- Casing of one of four air springs under a tabletop vibration isolation platform. Datum: piston axis and lower face.
- Air: about 30 cm³ under a 44 mm piston and 70 cm³ in a second chamber, joined only by an M5 orifice screw 18 mm off the axis.
- Top face, 18 mm up: a clamp ring, 56 mm inside, 88 mm outside, with six M4 screws at 36 mm radius. It presses a diaphragm bead, 31 mm radius and 1.6 mm wide, 2.2 mm deep into the body.
- The piston's underside comes down to 11 mm.
- An M6 stop post on the axis seats at 8 mm and is keyed home from below. It pulls up with 0.7 x 1,963 = 1,374 N.
- Lower face: flat lid, O-ring 133 x 2. Four M4 screws from below, 12.5 and 87.5 mm ahead of the axis and 40 mm to each side, hold casing and lid to the platform's floor.
- M5 hose port at the far end, 7 mm up.
- Room from the axis: 50 mm radius behind, 150 mm ahead, 48 mm each side, 43 mm beyond 120 mm ahead.
- Dry air, 0.7 MPa; 5 to 40 °C.
- 1,200 a year.

Only 18 mm of height is free, so the 70 cm³ chamber lies beside the piston's cup as a flat tank, open below.

Milling from solid would turn about 100 cm³ of each body into swarf. At 1,200 a year I cast it in A356 in a metal die and mill the sealing faces, grooves and threads, and the straight sides of the cup and its wells, which have no draft. The outside and the tank have 2° of draft, and the tank's roof edge a 2 mm fillet. Resin seals the pores.

- **Roof, 5.5 mm:** over the 65 mm span it sees 0.7 x 65² / (2 x 5.5²) = 49 MPa.
- **Tank wall, 12.5 mm:** its lower face holds the 3 mm O-ring groove, with the M4 lid threads outside it.
- **Cup, 10 mm deep:** this leaves an 8 mm floor for the stop post's thread, which runs right through for the key. Five wells, 16 mm wide and 4 mm deep, add 4 cm³ of air.
- **Duct, 3 x 1.5 mm:** milled in the lower face, it leads from orifice to tank, and the lid closes it.
- **End flats:** one seats the hose fitting, the other is where the metal enters.

The part in FreeCAD (millimetres):

```python
"""Spring body. Cup open above and tank open below, side by side, with a flat at each end: one for the inlet, one where the gate was."""

import math

import FreeCAD as App
import Part
from FreeCAD import Vector


def polar(r, angle, x=0):
    a = math.radians(angle)
    return Vector(x + r * math.cos(a), r * math.sin(a), 0)


BODY_R, BODY_H, TANK_L, TANK_WALL, ROOF = 45, 18, 100, 12.5, 5.5
DRAFT, CAST_R = 2, 2
CUP_R, CUP_DEPTH, CUP_BOSS_R, WELL_D, WELL_DEPTH = 28, 10, 42, 16, 4
LID_SCREW_R = 40
CORD_R = 35.5
CORD_GROOVE = (3, 1.5)
BEAD_GROOVE_W = 2.5
RIM_BEAD_R = 31
RIM_GROOVE = 2.2
RING_R = 44
RING_SCREW_R = 36
RING_SCREWS = 6
ORIFICE_X = 18
INLET_X, INLET_Z, GATE_X = TANK_L + BODY_R - 2, 7, -RING_R
M4_BLIND = (4, 8.5, 10.5)
TAP_DRILL = {3: 2.5, 4: 3.3, 5: 4.2, 6: 5}
WELLS = [polar(ORIFICE_X, 60 * i) for i in range(1, 6)]  # the orifice takes the first place
RING_HOLES = [polar(RING_SCREW_R, 360 / RING_SCREWS * i) for i in range(RING_SCREWS)]
MOUNT_HOLES = [Vector(x, s * LID_SCREW_R, 0) for x in (TANK_L / 8, 7 * TANK_L / 8) for s in (1, -1)]
LID_HOLES = [polar(LID_SCREW_R, s * a, x)
             for s in (1, -1) for x, a in [(0, 150), (0, 90), (TANK_L / 2, 90), (TANK_L, 90), (TANK_L, 30)]]
UP, DOWN = Vector(0, 0, 1), Vector(0, 0, -1)


def tapped(size, thread, drill, place, direction):
    return [Part.makeCylinder(size / 2, thread, place, direction),
            Part.makeCylinder(TAP_DRILL[size] / 2, drill, place, direction)]


def slot(x1, x2, r, z=0):
    return Part.Wire([
        Part.LineSegment(Vector(x1, -r, z), Vector(x2, -r, z)).toShape(),
        Part.Arc(Vector(x2, -r, z), Vector(x2 + r, 0, z), Vector(x2, r, z)).toShape(),
        Part.LineSegment(Vector(x2, r, z), Vector(x1, r, z)).toShape(),
        Part.Arc(Vector(x1, r, z), Vector(x1 - r, 0, z), Vector(x1, -r, z)).toShape(),
    ])


def obround(r, z=0):
    """The outline round cup and tank."""
    return slot(0, TANK_L, r, z)


def tank_outline(inset, z):
    r = BODY_R - TANK_WALL - inset
    boss_r = CUP_BOSS_R + inset
    corner_r = 2 * CAST_R - inset
    # centre of the corner rounding, between the boss and the straight side
    cy = r - corner_r
    cx = math.sqrt((boss_r + corner_r) ** 2 - cy ** 2)
    a = math.atan2(cy, cx)
    m = (math.pi * 3 / 2 + a) / 2
    bx, by = boss_r * math.cos(a), boss_r * math.sin(a)
    mx, my = cx + corner_r * math.cos(m), cy + corner_r * math.sin(m)
    return Part.Wire([
        Part.LineSegment(Vector(cx, -r, z), Vector(TANK_L, -r, z)).toShape(),
        Part.Arc(Vector(TANK_L, -r, z), Vector(TANK_L + r, 0, z), Vector(TANK_L, r, z)).toShape(),
        Part.LineSegment(Vector(TANK_L, r, z), Vector(cx, r, z)).toShape(),
        Part.Arc(Vector(cx, r, z), Vector(mx, my, z), Vector(bx, by, z)).toShape(),
        Part.Arc(Vector(bx, by, z), Vector(boss_r, 0, z), Vector(bx, -by, z)).toShape(),
        Part.Arc(Vector(bx, -by, z), Vector(mx, -my, z), Vector(cx, -r, z)).toShape(),
    ])


def tank_room():
    """The damping tank."""
    height = BODY_H - ROOF
    inset = height * math.tan(math.radians(DRAFT))
    room = Part.makeLoft([tank_outline(0, 0), tank_outline(inset, height)], True, True)
    return room.makeFillet(CAST_R, [e for e in room.Edges if e.CenterOfMass.z > height - 0.01])


def bead_groove(r, depth, z):
    outer = Part.makeCylinder(r + BEAD_GROOVE_W / 2, depth, Vector(0, 0, z))
    return outer.cut(Part.makeCylinder(r - BEAD_GROOVE_W / 2, depth, Vector(0, 0, z)))


top_r = BODY_R - BODY_H * math.tan(math.radians(DRAFT))
body = Part.makeLoft([obround(BODY_R), obround(top_r, BODY_H)], True, True)
body = body.common(Part.makeBox(INLET_X - GATE_X, 4 * BODY_R, 3 * BODY_H,
                                Vector(GATE_X, -2 * BODY_R, -BODY_H)))
body = body.cut(tank_room())

# groove for the O-ring, and the duct from tank to orifice
width, depth = CORD_GROOVE
groove = Part.Face(obround(CORD_R + width / 2)).extrude(Vector(0, 0, depth))
groove = groove.cut(Part.Face(obround(CORD_R - width / 2)).extrude(Vector(0, 0, depth)))
duct = Part.Face(slot(ORIFICE_X, CUP_BOSS_R + width, width / 2)).extrude(Vector(0, 0, depth))
body = body.cut(groove).cut(duct)
body = body.cut(bead_groove(RIM_BEAD_R, RIM_GROOVE, BODY_H - RIM_GROOVE))

top = Vector(0, 0, BODY_H)
holes = [Part.makeCylinder(6 / 2, BODY_H),
         Part.makeCylinder(CUP_R, CUP_DEPTH, top, DOWN)]
for h in RING_HOLES:
    holes += tapped(*M4_BLIND, h + top, DOWN)
holes.append(Part.makeCylinder(5 / 2, BODY_H, Vector(ORIFICE_X, 0, 0)))
for h in WELLS:  # more air in the cup, for a softer spring at high frequency
    holes.append(Part.makeCylinder(WELL_D / 2, CUP_DEPTH + WELL_DEPTH, h + top, DOWN))
for h in LID_HOLES + MOUNT_HOLES:
    holes += tapped(*M4_BLIND, h, UP)
# M5 pneumatic port
holes.append(Part.makeCylinder(5 / 2, TANK_WALL, Vector(INLET_X, 0, INLET_Z), Vector(-1, 0, 0)))
for hole in holes:
    body = body.cut(hole)

result = body.removeSplitter()
Part.show(result)
```
